- A clear PVC cabinet door, 684 x 1,488 mm and hinged on its left, needs a handle to swing it by.
- Datum: the door's outer face. Two 6.6 mm holes go through the 10 mm pane, one above the other, 236 mm apart, 571 mm from the hinge axis.
- Two latch knobs, 30 mm across, sit 70 mm further from the hinges, 549 mm below and 553 mm above the middle of the handle.
- A whole gloved hand must fit behind it.
- Load: about 20 N swings the door, an estimate to be tested. Someone will also pull much harder while the latches are still shut.
- It stands in the room, outside the fumes, but is touched by gloves wet with acid or alkali.
- 80 are needed a year, and there is no money for moulds.

A bent rod does this job with one piece and no tooling beyond a bender. I chose 16 mm stainless steel 304, powder coated so that wet gloves don't touch bare metal.

- **Strength:** taken as a beam on its two ends, 20 N in the middle gives 20 x 236 / 4 = 1,180 N mm. Over a section modulus of 402 mm³ that is 3 MPa. A pull ten times as hard gives 29 MPa, against a yield of about 210.
- **Room for the hand:** the rod's centreline stands 45 mm out, which leaves 37 mm behind it.
- **Bends:** a centreline radius of 24 mm leaves 21 mm of straight rod at each end. The tapped hole, 15 mm deep with its drill run-out, fits inside that.
- **Fixing:** M6 threads in the ends take screws from inside the door, so nothing sticks out on the operator's side.

CAD program (CadQuery, mm):

```python
"""Door handle."""

import cadquery as cq

COARSE = {4: 0.7, 5: 0.8, 6: 1, 8: 1.25, 10: 1.5, 12: 1.75, 14: 2}
HANDLE_TAP = (6, 13)
HANDLE_L = 236
HANDLE_D = 16
HANDLE_OUT = 45
HANDLE_R = 24
SIDES = (-1, 1)


def core_size(d, pitch):
    """The stock drill for a tapped hole."""
    return round(d - pitch, 1) if d - pitch < 13 else round(2 * (d - pitch)) / 2


def tap(body, d, pitch, points, depth):
    """A blind thread, with two pitches of core hole under it."""
    return (
        body.copyWorkplane(cq.Workplane("XY"))
        .pushPoints(points)
        .circle(core_size(d, pitch) / 2)
        .cutBlind(depth + 2 * pitch)
        .copyWorkplane(cq.Workplane("XY"))
        .pushPoints(points)
        .circle(d / 2)
        .cutBlind(depth)
    )


path = (
    cq.Workplane("YZ")
    .moveTo(-HANDLE_L / 2, 0)
    .lineTo(-HANDLE_L / 2, HANDLE_OUT - HANDLE_R)
    .tangentArcPoint((-HANDLE_L / 2 + HANDLE_R, HANDLE_OUT), relative=False)
    .lineTo(HANDLE_L / 2 - HANDLE_R, HANDLE_OUT)
    .tangentArcPoint((HANDLE_L / 2, HANDLE_OUT - HANDLE_R), relative=False)
    .lineTo(HANDLE_L / 2, 0)
    .wire()
)
handle = cq.Workplane("XY", origin=(0, -HANDLE_L / 2, 0)).circle(HANDLE_D / 2).sweep(path)

tap_d, tap_depth = HANDLE_TAP
result = tap(handle, tap_d, COARSE[tap_d], [(0, s * HANDLE_L / 2) for s in SIDES], tap_depth)
```
